Four toothed pulleys in each robot's forearm, 1,600 a year, need something on their open end that keeps the belt on and the pulley on its shaft. The pulley's face is Ø46.6 mm, the belt's back runs at Ø50 mm, and the Ø14 mm shaft ends 1 mm below the face with an M5 thread, whose button screw has a head 9.5 mm wide and 2.75 mm high. A cover lies 6 mm above the face, and the belt pushes sideways only lightly.

One disc can be both the belt's second flange and the shaft's end washer. A flange turned on the pulley would do the first job, but the belt could then not slide on from the end.

At Ø54 the disc stands 2 mm above the belt's back all round. It is 2 mm thick, so with the screw's head it takes 4.75 of the 6 mm under the cover. As the shaft ends 1 mm short, the screw pulls the disc against the pulley and not against the shaft.

The only other feature is a 5.5 mm hole in the middle. The washer is laser cut from S235 sheet. It is tumbled, because a burr on the rim would cut the belt, and then plated.

The part in CadQuery (millimetres):

```python
"""Pulley washer."""

import cadquery as cq

CLEARANCE = {3: 3.4, 4: 4.5, 5: 5.5, 6: 6.6, 8: 9, 10: 11, 12: 13.5, 16: 18, 20: 22}

PULLEY_FLANGE = 54
WASHER_SHEET = 2

result = (
    cq.Workplane("XY")
    .circle(PULLEY_FLANGE / 2)
    .circle(CLEARANCE[5] / 2)
    .extrude(WASHER_SHEET)
)
```
